- Protects the 3 mm lead sheet behind an X-ray chamber and holds it in place.
- The chamber is 145 mm long. Its rear wall drops from the deck's underside for 23 mm, then the face slopes inward at 45°.
- Datum: the left end, seen from the machine's front, of the edge where wall and slope meet; distances run along the edge, then down the slope.
- The lead follows wall and slope and ends 96 mm down.
- The X-ray tube's mounting plate, 10 mm thick, lies straight on the slope from 19 to 115 mm along, and from 8 mm down to the lead's end. It must come off with the lead still covered.
- M4 threads in the slope: (9, 48) and (129, 48).
- 100 a year, in dry cabinet air.

One sheet should cover both faces, since a seam along the edge would leave the lead bare where it is bent. It is 1.5 mm DC01, laser-cut, bent once by 45° and zinc plated. The inside radius is 3 mm, so the sheet lies round the lead's own bend.

The tube's plate takes up most of the slope. The sheet is therefore notched from below, 97 mm wide, with 0.5 mm between it and the plate. Because the sheet doesn't overlap the plate, the plate lifts away and the cladding stays.

Two legs remain beside the notch, 18.5 and 29.5 mm wide, and reach to the end of the lead. Each has one 4.5 mm hole for an M4 screw. The upright part needs no screw, since the bend holds it against the wall. It ends 1 mm under the deck.

The model, in build123d:

```python
"""Rear cladding, as it stands in the machine: x points right, y to the rear and z up.
The origin is on the sample's spin axis, level with the deck's top; the brief's datum is at (-85, 85, -30.8)."""

from math import acos, sin, sqrt, tan
from build123d import *

SKIN = 1.5
DECK_T = 8
CHAMBER_X = (-85, 60)
CHAMBER_Y = 85
SAMPLE_Z = -14
PORT_FACE = 72
LEAD = 3
REAR_SHIELD_SCREWS = [(-76, 0), (44, 0)]
SHIELD_TOP, SHIELD_REACH = -DECK_T - 1, 48          # the sloping sheets and the tube plate reach 7 past the chamber's bottom, over the edges of its lead
TUBE_PLATE_X, TUBE_PLATE_TOP = (-66, 30), -40
X, Y, Z = Vector(1, 0, 0), Vector(0, 1, 0), Vector(0, 0, 1)
HIGH = (Align.CENTER, Align.CENTER, Align.MAX)
CLEAR = {2: 2.4, 2.5: 2.9, 3: 3.4, 4: 4.5, 5: 5.5, 6: 6.6}


def at(origin, up=Z, x=None):
    """A place whose z points along up."""
    up = Vector(up)
    return Location(Plane(origin=origin, z_dir=up, x_dir=x or (Y if abs(up.normalized().X) > 0.9 else X - up * (up.X / up.length ** 2))))


def closed(runs):
    """The face within a loop of points and three-point arcs."""
    edges = []
    for run, after in zip(runs, runs[1:] + runs[:1]):
        if len(run) == 3:
            edges.append(Edge.make_three_point_arc(*run))
        if (after[0] - run[-1]).length > 1e-6:
            edges.append(Edge.make_line(run[-1], after[0]))
    face = Face(Wire(edges))
    return face if face.normal_at().Z > 0 else -face


def outline(*corners):
    """A polygon through (x, y) or (x, y, corner radius)."""
    points, runs = [Vector(*c[:2]) for c in corners], []
    for k, (corner, p) in enumerate(zip(corners, points)):
        if len(corner) < 3 or not corner[2]:
            runs.append([p])
            continue
        a, b = (points[k - 1] - p).normalized(), (points[(k + 1) % len(points)] - p).normalized()
        half, r = acos(a.dot(b)) / 2, corner[2]
        runs.append([p + a * (r / tan(half)), p + (a + b).normalized() * (r / sin(half) - r), p + b * (r / tan(half))])
    return closed(runs)


def panel(x0, x1, y0, y1, r=0):
    return outline((x0, y0, r), (x1, y0, r), (x1, y1, r), (x0, y1, r))


def folded(t, *path):
    """The section of a bent sheet: one face runs through (x, y, inside radius), and the metal lies on its left."""
    points = [Vector(*c[:2]) for c in path]
    ways = [(b - a).normalized() for a, b in zip(points, points[1:])]
    one, other = [], []
    for corner, p, a, b in zip(path, points, ways[:1] + ways, ways + ways[-1:]):
        q, r, left = p + Z.cross(a + b) * (t / (1 + a.dot(b))), corner[2] if len(corner) > 2 else 0, a.cross(b).Z > 0
        one.append((p.X, p.Y, r and r + t * left))
        other.append((q.X, q.Y, r and r + t * (not left)))
    return outline(*one, *other[::-1])


def along_x(sketch, x0, x1, mode=Mode.ADD):
    """The sketch's x and y are y and z."""
    extrude(Plane.YZ.offset(x0) * sketch, amount=x1 - x0, dir=X, mode=mode)


def drill(points, out, d, depth):
    """Holes into the face that looks along out."""
    with Locations(*[at(p, out) for p in points]):
        Cylinder(d / 2, depth, align=HIGH, mode=Mode.SUBTRACT)


CUT = Mode.SUBTRACT
TUBE_WAY, DETECTOR_WAY = Vector(0, 1, -1).normalized(), Vector(0, -1, -1).normalized()
TUBE_FACE, DETECTOR_FACE = (at(Z * SAMPLE_Z + way * PORT_FACE, way, X) for way in (TUBE_WAY, DETECTOR_WAY))


def on_face(face, points, z=0):
    return [(face * Pos(x, y, z)).position for x, y in points]


def slope_reach(grow=0):
    """How far below the deck the two sloping faces would meet, if they stood so much further out."""
    return (PORT_FACE + grow) * sqrt(2) - SAMPLE_Z


def folded_shield(s, off, t, window, screws):
    """Covers the front (s = -1) or the rear wall and the sloping face below it, off away from them; the lead is dressed over the chamber's edge."""
    face, out, side = *((DETECTOR_FACE, DETECTOR_WAY) if s < 0 else (TUBE_FACE, TUBE_WAY)), CHAMBER_Y + off
    end = on_face(face, [(0, s * SHIELD_REACH)], off)[0]
    with BuildPart() as sheet:
        along_x(folded(t, *[(s * side, SHIELD_TOP), (s * side, side - slope_reach(off), off or 0.3), (end.Y, end.Z)][::s]), *CHAMBER_X)
        extrude(face * window, amount=off + t, dir=out, mode=CUT)
        drill(on_face(face, screws, off + t), out, CLEAR[4], t)
    return sheet.part


off = LEAD
t = SKIN

result = folded_shield(1, off, t, panel(TUBE_PLATE_X[0] - 0.5, TUBE_PLATE_X[1] + 0.5, TUBE_PLATE_TOP - 0.5, SHIELD_REACH + 5, 2.5), REAR_SHIELD_SCREWS)
```
